- The last pinion before a micro servo's output wheel, and the most heavily loaded one.
- Datum: lower thrust face, z 0, on the axis, z up.
- Turns on a fixed hardened pin, 1.22 mm, which enters from below.
- Carries a brass wheel with a 3.0 mm bore, 1.6 mm thick, from z 0.1 to 1.7. This brings in 96 N mm at stall.
- Drives a brass wheel: 32 teeth, module 0.3, 25 degrees, shift -0.15, at 6.3 mm, from z 2.15 to 4.55; ratio 3.2. Tooth force up to 64 N at stall, a third of that running.
- Thrust faces of its neighbours: z -0.05 below, z 4.95 above.
- Up to 380 rpm, reversing, greased.
- Needed: 200,000 a year.

Ten teeth at module 0.3 follow from the ratio and the centre distance. With a root circle of 2.34 mm round a 1.25 mm bore, 0.55 mm of metal remains, so strength has to come from the material. In bending the teeth see about 64 / (2.35 x 0.3 x 0.3) = 303 MPa. Brass would be near its yield there. I choose 16MnCr5, hobbed soft and then case hardened.

A profile shift of 0.15 thickens the roots and avoids undercut. Over the lowest 1.7 mm the teeth are turned down to 3.03 mm for the wheel, which they grip with 0.03 mm of interference. Hardening moves that diameter, so the seat is ground afterwards.

The bore is 0.03 mm over the pin, with a countersink at the lower end where the pin enters. Low collars at both ends take the thrust.

The model, in CadQuery:

```python
"""Upper pinion."""

import math
import cadquery as cq

LEAD_IN, SHORT_LEAD_IN = 0.3, 0.2  # the short one where a wall or a bearing has no more to spare


class Gear:
    def __init__(
        self,
        module,
        teeth,
        shift,
        pressure_angle=25,  # teeth this stout keep the brass output wheel at about 0.6 of its yield in bending
        thinning=0.012,  # its share of the mesh's backlash, to which the bearings add their play
        addendum=1.0,
        dedendum=1.25,
    ):
        self.module, self.teeth, self.shift = module, teeth, shift
        self.pressure_angle, self.thinning = pressure_angle, thinning
        self.addendum, self.dedendum = addendum, dedendum

    @property
    def pitch_d(self):
        return self.module * self.teeth

    @property
    def tip_d(self):
        return self.pitch_d + 2 * self.module * (self.addendum + self.shift)

    @property
    def root_d(self):
        return self.pitch_d - 2 * self.module * (self.dedendum - self.shift)


SHIFT = 0.15
UPPER_PINION = Gear(0.3, 10, SHIFT)
PRESS = 0.03
COLLAR_H, TOOTH_BREAK = 0.1, 0.08  # thrust collars at the pinions' ends
PIN_BORE = 1.25


class Cluster:
    """A brass wheel, pressed onto the turned-down teeth of its pinion."""

    def __init__(
        self,
        pinion,
        face,  # the wheel's thickness
        length,  # the pinion's, over its collars
        seat_d,  # the wheel's bore
        bore,
    ):
        self.pinion, self.face, self.length = pinion, face, length
        self.seat_d, self.bore = seat_d, bore

    @property
    def collar_d(self):
        return self.pinion.root_d - 2 * COLLAR_H


UPPER = Cluster(UPPER_PINION, face=1.6, length=4.8, seat_d=3.0, bore=PIN_BORE)


def polar(radius, angle):
    return radius * math.cos(angle), radius * math.sin(angle)


def gear_outline(gear):
    """Involute teeth, the first of them on +x."""
    pressure = math.radians(gear.pressure_angle)
    base, tip, root = gear.pitch_d / 2 * math.cos(pressure), gear.tip_d / 2, gear.root_d / 2
    middle, pitch = (base + tip) / 2, 2 * math.pi / gear.teeth
    at_base = (math.pi / 2 + 2 * gear.shift * math.tan(pressure) - gear.thinning / gear.module) / gear.teeth + math.tan(pressure) - pressure

    def half_tooth(radius):
        roll = math.acos(min(base / radius, 1))
        return at_base - math.tan(roll) + roll

    outline = cq.Workplane("XY").moveTo(*polar(root, -at_base))
    for k in range(gear.teeth):
        a = k * pitch
        outline = (
            outline.lineTo(*polar(base, a - at_base))
            .threePointArc(polar(middle, a - half_tooth(middle)), polar(tip, a - half_tooth(tip)))
            .threePointArc(polar(tip, a), polar(tip, a + half_tooth(tip)))
            .threePointArc(polar(middle, a + half_tooth(middle)), polar(base, a + at_base))
            .lineTo(*polar(root, a + at_base))
            .threePointArc(polar(root, a + pitch / 2), polar(root, a + pitch - at_base))
        )
    return outline.close()


def pinion_blank(cluster):
    """Outside of the turned blank as (radius, z), upward: lower collar from z = 0, seat for the wheel, teeth, upper collar."""
    collar, seat, tip = cluster.collar_d / 2, (cluster.seat_d + PRESS) / 2, cluster.pinion.tip_d / 2
    shoulder, top = COLLAR_H + cluster.face, cluster.length - COLLAR_H
    lower = [(collar, 0), (collar, COLLAR_H), (seat - TOOTH_BREAK, COLLAR_H), (seat, COLLAR_H + 2 * TOOTH_BREAK), (seat, shoulder)]
    return [*lower, (tip, shoulder), (tip, top - SHORT_LEAD_IN), (tip - SHORT_LEAD_IN, top), (collar, top), (collar, cluster.length)]


cluster = UPPER

pinion = (
    cq.Workplane("XZ")
    .polyline([(0, 0), *pinion_blank(cluster), (0, cluster.length)])
    .close()
    .revolve(360, (0, 0, 0), (0, 1, 0))
    .intersect(gear_outline(cluster.pinion).extrude(cluster.length))
    .faces("<Z")
    .workplane(origin=(0, 0, 0))
    .cskHole(cluster.bore, cluster.bore + 2 * LEAD_IN, 90)
)

result = pinion
```
